A 250 kg machine stands on three casters, and this is the wheel of the rear one. It rolls slowly over concrete and steel plates, crossing joints with a 3 mm step, and then stands for months.

The axle's centre is 40.5 above the floor, between two cheeks 31 apart. The wheel turns on a bronze bush, 20.05 outside and 30 long, which must stay fixed in the wheel and be centred in it. Nothing else comes near.

The wheel carries 700 N standing and about 760 N on a step. The machine's underside is hot, so count on a warm wheel. 200 a year.

A warm wheel that stands loaded for months rules out a plastic or rubber tyre, which would take a flat. It is a plain steel ring, turned from C45 bar and blackened.

The axle height makes it 81 across. The tread is 11 wide, 10 of it flat between the chamfers, and carries 700 / 10 = 70 N per mm. On a steel plate the contact pressure is 0.418 × √(70 × 210,000 / 40.5), about 250 MPa, which C45 takes unhardened.

The bore is 20, so the 20.05 bush presses in and stays. The bush stands out 9.5 each side and meets the cheeks before the wheel can. All edges have 0.5 chamfers, which start the bush squarely and take the sharpness off the tread.

The model, in CadQuery:

```python
"""Rear wheel, laid flat: the axle's line is the Z axis, and one face is at z = 0."""

import cadquery as cq

WHEEL_D = 81
BUSH_D = 20
REAR = dict(tread=11)

result = (
    cq.Workplane("XY")
    .circle(WHEEL_D / 2)
    .circle(BUSH_D / 2)
    .extrude(REAR["tread"])
    .edges("%CIRCLE")
    .chamfer(0.5)
)
```
